Inside a robot's forearm, a flat wall has a window through which fitters test the tension of a belt. Cover it, and give two cable sockets a place on the same piece. 300 a year.

Datum on the wall: the wrist axis, x toward the elbow, y up.
- Window: x 326 to 416, y -56 to 16.
- M5 threads: (316, -74) and (444, -74) are free for you. Those at (358, 62) and (434, 62) also hold cable clips, and those at (441, -9.1) and (441, -27.1) a steel block; both sit on top of your part.
- Sockets: threads M15 and M12, 3 mm nuts. They face the wrist, 18 mm above the wall, at y 31 and y 53. Their cables come from the clips along y 42.
- Room: the machined wall is free from x 300 to 463 and from y -87 to 81.

Pushing a plug on takes up to 100 N.

One bent sheet does both jobs: a flat cover, with a tab standing up at its front edge for the sockets. A separate bracket would need screws of its own.

The sheet is 1.9 mm 5052 aluminium, which bends to an inside radius equal to its thickness. The flat part measures 152 x 162 mm and covers the window with at least 22 mm to spare. Six 5.5 mm holes match the wall's threads. Four of those screws also hold the clips and the block, so only two are there for the cover alone.

The tab is 50 mm wide and 32 mm high, centred on y 42, in line with the cables. Its holes are 15.4 and 12.4 mm, 22 mm apart and 18 mm above the wall. A 100 N push there bends the tab's foot with 1.8 N m. Over 50 mm of 1.9 mm sheet that is 60 MPa, which the sheet bears without setting.

The blank is laser cut, bent once and powder coated.

CAD program (CadQuery, mm):

```python
"""Wall cover. Its tab is bent up at the front edge."""

import math
import cadquery as cq


def polar(radius, angle, centre=(0, 0)):
    return centre[0] + radius * math.cos(math.radians(angle)), centre[1] + radius * math.sin(math.radians(angle))


def grid(xs, ys):
    return [(x, y) for x in xs for y in ys]


M5_CLEAR = 5.5
WRIST_PLUG_THREAD = 15
ENCODER_PLUG_THREAD = 12
BELT_PITCH = 5
BELT_LENGTH = 1240
MOTOR_PULLEY_TEETH, INPUT_PULLEY_TEETH = 32, 48
BELT_SPAN = (BELT_LENGTH - (MOTOR_PULLEY_TEETH + INPUT_PULLEY_TEETH) * BELT_PITCH / 2) / 2
BELT_DIP = 2
J5_MOTOR_AT = polar(BELT_SPAN, -BELT_DIP)
WALL_COVER = (304, 456, -84, 78)
WALL_COVER_THICK = 1.9
WALL_COVER_SCREWS = grid((WALL_COVER[0] + 12, WALL_COVER[1] - 12), (WALL_COVER[2] + 10,))
CLIP_LOOP = 20
CLIP_SCREWS = [(358, 62), (434, 62)]
TAB_LEVEL, TAB_WIDTH, TAB_HIGH, SOCKET_HIGH, SOCKET_PITCH = CLIP_SCREWS[0][1] - CLIP_LOOP, 50, 32, 18, 22
TAB_X = WALL_COVER[0] - 2 * WALL_COVER_THICK
TENSION_SCREWS = [(441, J5_MOTOR_AT[1] + y) for y in (-9, 9)]

WALL_COVER_HOLES = WALL_COVER_SCREWS + CLIP_SCREWS + TENSION_SCREWS
SOCKET_HOLES = [
    (WRIST_PLUG_THREAD + 0.4, TAB_LEVEL - SOCKET_PITCH / 2),
    (ENCODER_PLUG_THREAD + 0.4, TAB_LEVEL + SOCKET_PITCH / 2),
]

t, edge = WALL_COVER_THICK, WALL_COVER[0]

plate = (
    cq.Workplane("XY", origin=(WALL_COVER[0], WALL_COVER[2], 0))
    .box(WALL_COVER[1] - WALL_COVER[0], WALL_COVER[3] - WALL_COVER[2], t, centered=False)
    .edges("|Z")
    .fillet(8)
)
screw_holes = cq.Workplane("XY").pushPoints(WALL_COVER_HOLES).circle(M5_CLEAR / 2).extrude(t)

tab = (
    cq.Workplane("XZ", origin=(0, TAB_LEVEL, 0))
    .moveTo(edge + 1, 0)
    .lineTo(edge + 1, t)
    .lineTo(edge, t)
    .tangentArcPoint((TAB_X + t, 2 * t), relative=False)
    .lineTo(TAB_X + t, TAB_HIGH)
    .lineTo(TAB_X, TAB_HIGH)
    .lineTo(TAB_X, 2 * t)
    .tangentArcPoint((edge, 0), relative=False)
    .close()
    .extrude(TAB_WIDTH / 2, both=True)
)

part = plate.cut(screw_holes).union(tab)
for size, level in SOCKET_HOLES:
    socket = cq.Workplane("YZ", origin=(TAB_X - 1, 0, 0)).center(level, SOCKET_HIGH).circle(size / 2).extrude(t + 2)
    part = part.cut(socket)

result = part
```
